- Rear cover of an oil-filled underwater thruster: it carries the thrust bearings and shaft seal.
- Datum: the motor housing's rear face, aft positive. The housing is 80 mm outside. Its bore is 71.5 mm for 16 mm, then 70.05 mm. The windings end at −31 mm.
- The housing has radial holes at −10 mm: three for M4 and one for M5, 90° apart.
- Two bearings, 15 × 32 × 9 mm, fill −20 to −2 mm.
- A 20 × 30 × 7 mm lip seal runs on a 20 mm sleeve. The propeller's hub, 34 mm across, begins at +48 mm.
- Thrust up to 370 N both ways, at 2,000 rpm.
- Oil stays 0.2 to 0.35 bar above the sea, down to 6,000 m. Trapped air must be let out.
- 16 a year.

With oil pressure close to the sea's, the bell needs accurate seats, not thick walls. It is turned from titanium grade 2, which resists seawater, and polished.

The 32 mm bearing seat ends at a shoulder with a 26 mm bore. At 370 N, that shoulder carries only 1.4 MPa. A circlip in a 33.7 mm groove holds the bearings the other way. Behind them, a 30 mm bore takes the lip seal.

A 66 mm groove holds a 2.5 mm O-ring, squeezed 19% in the 70.05 mm bore. Uncompressed it is 71 mm across, so it passes the screw holes in the 71.5 mm bore unhurt.

Radial threads, three M4 and one M5, meet the housing's holes. Outside, the bell continues the 80 mm housing, then curves down to 44 mm ahead of the hub. A radial M6 hole at +7 mm bleeds air from the oil space. With the propeller up, about 6 ml of air stays above this hole, below the seal. So fill the thruster upright, then keep pumping while you tip it slowly, this hole on top, until it lies about 5° from level, propeller high, and only oil comes out. Tipped without pumping, the air would slip forward through the bearings into the motor space, out of this hole's reach. About 0.3 ml stays by the seal, which the thruster's pressure compensator takes up.

CAD program (FreeCAD, mm):

```python
"""End bell. z runs aft; the datum, the housing's rear face, lies at z = 200."""

import math
import FreeCAD as App
import Part
from FreeCAD import Vector

POD_R = 40
HOUSING_Z = (28, 200)
STATOR_D = 70
BELL_Z, BELL_END, BELL_END_D, ORING_Z, BEARING_Z, SEAL_Z = 172, 245, 44, 178, 180, 237
BEARING_6002 = (15, 20.4, 32, 9)
SLEEVE_Z = BEARING_Z + 2 * BEARING_6002[3]
SEAL_D = 30
BAND_SCREW_IN = 10
BLEED_Z = 207
STEP_D, STEP_Z = 71.5, 184  # the bore widens behind the O-ring, so that it passes the screw holes unhurt
BAND_SCREW_Z = (POD_R + BAND_SCREW_IN, HOUSING_Z[1] - BAND_SCREW_IN)
BELL_SCREW_ANGLES = (0, 180, 270)
CORE = {3: 2.5, 4: 3.3, 5: 4.2, 6: 5, 8: 6.8, 10: 8.5, 12: 10.2, 16: 14, 20: 17.5, 24: 21}
CLEAR = 1  # the drills start this far outside the skin


def tapped(at, along, m, length, depth):
    """The cutter of a tapped hole; threads stand at their major diameter."""
    start = at - along * CLEAR
    core = Part.makeCylinder(CORE[m] / 2, depth + CLEAR, start, along)
    thread = Part.makeCylinder(m / 2, length + CLEAR, start, along)
    return thread.fuse(core)


def outline(points):
    """A face through these (radius, z) corners; a third number reaches its corner by an arc of that radius."""
    edges = []
    for a, b in zip(points, points[1:] + points[:1]):
        start, end = Vector(a[0], 0, a[1]), Vector(b[0], 0, b[1])
        if len(b) > 2:
            chord = end - start
            sagitta = abs(b[2]) - math.sqrt(b[2] ** 2 - (chord.Length / 2) ** 2)
            left = Vector(-chord.z, 0, chord.x).normalize()
            middle = (start + end) * 0.5 + left * math.copysign(sagitta, b[2])
            edges.append(Part.Arc(start, middle, end).toShape())
        else:
            edges.append(Part.LineSegment(start, end).toShape())
    return Part.Face(Part.Wire(edges))


def turned(points):
    """The solid of revolution of these (radius, z) corners."""
    return outline(points).revolve(Vector(0, 0, 0), Vector(0, 0, 1), 360)


def polar(r, degrees):
    return r * math.cos(math.radians(degrees)), r * math.sin(math.radians(degrees))


def radial(angle, z, r=POD_R):
    """A point on the thruster's skin, and the way in from it."""
    return Vector(*polar(r, angle), z), Vector(*polar(-1, angle), 0)


ORING_GROOVE = (66, 3.4)  # for a cord of 2.5: 19% squeeze
BORE_CLIP_GROOVE = (33.7, 1.3)  # DIN 472 32 x 1.2
BELL_D = STEP_D - 0.06
BELL_PROFILE = [(BEARING_6002[2] / 2 + 0.6, BELL_Z), (STATOR_D / 2 - 1, BELL_Z), (STATOR_D / 2, BELL_Z + 1), (STATOR_D / 2, ORING_Z - ORING_GROOVE[1] / 2), (ORING_GROOVE[0] / 2, ORING_Z - ORING_GROOVE[1] / 2),
                (ORING_GROOVE[0] / 2, ORING_Z + ORING_GROOVE[1] / 2), (STATOR_D / 2, ORING_Z + ORING_GROOVE[1] / 2), (STATOR_D / 2, STEP_Z), (BELL_D / 2, STEP_Z + 1), (BELL_D / 2, HOUSING_Z[1]), (POD_R, HOUSING_Z[1]), (POD_R, HOUSING_Z[1] + 8), (BELL_END_D / 2, BELL_END, -70),
                (SEAL_D / 2 + 0.5, BELL_END), (SEAL_D / 2, BELL_END - 1), (SEAL_D / 2, SEAL_Z), (13, SEAL_Z), (13, SLEEVE_Z), (BEARING_6002[2] / 2, SLEEVE_Z), (BEARING_6002[2] / 2, BEARING_Z), (BORE_CLIP_GROOVE[0] / 2, BEARING_Z),
                (BORE_CLIP_GROOVE[0] / 2, BEARING_Z - BORE_CLIP_GROOVE[1]), (BEARING_6002[2] / 2, BEARING_Z - BORE_CLIP_GROOVE[1]), (BEARING_6002[2] / 2, BELL_Z + 0.6)]
BELL_HOLES = [tapped(*radial(90, BAND_SCREW_Z[1], BELL_D / 2), 5, 10, 13), *[tapped(*radial(angle, BAND_SCREW_Z[1], BELL_D / 2), 4, 10, 13) for angle in BELL_SCREW_ANGLES],
              tapped(*radial(0, BLEED_Z), 6, 12, 31)]  # the bleed hole; its plug goes in with thread sealant

bell = turned(BELL_PROFILE)
for hole in BELL_HOLES:
    bell = bell.cut(hole)

result = bell
Part.show(result)
```
